The work shelf in a parts washer rests on ledges on three sides. Its fourth edge is free and needs a support at the middle, which stays on the shelf when it is lifted out of the tank.

- Datum: the upper face of the tank's flat floor. The shelf's underside must lie 156.1 mm above it, level with the ledges.
- Shelf: 1.21 mm steel. The support belongs under the edge strip, which is free of drain holes for 90 mm inward from the edge.
- Tank floor: 0.91 mm painted steel. It must not be dented or scratched through.
- Load: 200 N downward, all of it when a heavy part stands right above.
- The support stands in mineral degreaser full of grit, and should carry little of it out.
- One per washer, 8,000 washers a year.

This support is a short column that needs a broad top and a broad foot. A C-shaped strip gives all three in one piece: an upright web 40 mm wide and 156.1 mm tall, with a 22 mm flange at each end. A progressive die makes it from 1.52 mm DC01, and it is painted.

The upper flange gives room for spot welds under the shelf. The lower one sets a flat face, not an edge, on the thin tank floor. The open shape has no pocket, so fluid runs off as the shelf comes out.

As a pin-ended column the web would buckle at about 1,000 N (π² x 210,000 x 11.7 / 156²), five times the load. Bending is closer. If the 200 N acts at the middle of the flange, it stands 10.2 mm from the web's centre. With a modulus of 15.4 mm³ that is about 133 MPa at the web's ends. The web also bows, since the load is a fifth of the buckling load, and this raises the bending at mid-height 1.31 times. With 3 MPa of plain compression the peak is about 178 MPa, above the 140 MPa at the low end of this sheet's yield.

So the leg as drawn can bend for good in that case: it is about 38 MPa over. Before it is made, the sheet must go from 1.52 to 2.28 mm, with the outside sizes kept; the same sum then gives about 64 MPa. That case has to be tested.

The part in OpenSCAD (millimetres):

```openscad
// Shelf leg, drawn lying on its web: its height runs along y and its flanges point up.
// The origin is the middle of the web's outer face, not the tank floor.

$fn = 96;

THIN = 0.91;
THICK = 1.52;
FLOOR_Z = 605;
TRAY_Z = 762;
PROP_W = 40;
PROP_TAB = 22;
PROP_H = TRAY_Z - FLOOR_Z - THIN;

eps = 0.01;

// Rectangle standing on y = 0, with its two bottom corners rounded.
module round_bottom(width, height, r) {
    hull() {
        for (side = [-1, 1])
            translate([side * (width / 2 - r), r])
                circle(r);
        translate([-width / 2, r])
            square([width, height - r]);
    }
}

// Sheet of thickness t bent up at both ends, with inside bend radius t.
module trough(width, height, t) {
    difference() {
        round_bottom(width, height, 2 * t);
        translate([0, t])
            round_bottom(width - 2 * t, height - t + eps, t);
    }
}

rotate([90, 0, 90])
    linear_extrude(height = PROP_W, center = true)
        trough(PROP_H, PROP_TAB, THICK);
```
